Backup cells for a robot's encoders sit in a steel tray on its pedestal. The tray needs a cover that gives free access when the cells are changed. Heights are from the tray's underside.

- Tray: 330 × 330 mm outside. Two opposite walls are 277.5 mm high and 320 mm wide, centred, and one of them carries a cable gland; the other two are lips only 40 mm high
- Each lip has two M5 nuts behind it, 24 mm up and 110 mm to either side of its middle
- The cover closes the top and the two open sides
- On our machines, two facing flanges must be lower than the distance between them
- Clean cell, no load
- 300 a year

The tray already has two full walls, so the cover only needs a top and two sides: a U with two bends and no corners to weld. Lifted off, it leaves the cells open from above and from both sides.

It is laser-cut from 2 mm DC01 and bent with a 3 mm inside radius. The top is 334 mm wide outside, which makes 330 mm inside, and the long legs spring over the lips. They are 280 mm high, less than the top's width, so the brake's ram clears the first leg when the second is bent. The underside of the top is 0.5 mm above the tray's high walls. Between each upright edge of those walls and the cover's leg a 5 mm slit stays open, which is acceptable in a clean cell.

Four 6 mm holes take the M5 screws and leave 0.5 mm all round for bending errors. All fixings are low on the sides, none on top.

CAD program (CadQuery, mm):

```python
"""Battery box cover."""

import cadquery as cq

CLEAR = {3: 3.4, 4: 4.5, 5: 5.5, 6: 6.6, 8: 9, 10: 11, 12: 13.5, 16: 17.5, 20: 22}

SHEET = 2
BEND_R = 3
LENGTH, WIDTH, HEIGHT = 330, 330, 280  # wider than high, to clear the brake's ram
LID_SCREWS = [(110, 24), (-110, 24)]


def channel(width, height, length):
    """A sheet bent to a U, by its outside sizes; it is open downwards and runs along x."""
    inside = (
        cq.Workplane("XY")
        .box(length, width - 2 * SHEET, height - SHEET, centered=(True, True, False))
        .edges("|X and >Z")
        .fillet(BEND_R)
    )
    return (
        cq.Workplane("XY")
        .box(length, width, height, centered=(True, True, False))
        .edges("|X and >Z")
        .fillet(BEND_R + SHEET)
        .cut(inside)
    )


screw_holes = (
    cq.Workplane("XZ")
    .pushPoints(LID_SCREWS)
    .circle((CLEAR[5] + 0.5) / 2)
    .extrude(WIDTH / 2 + SHEET + 1, both=True)
)

result = channel(WIDTH + 2 * SHEET, HEIGHT, LENGTH).cut(screw_holes)
```
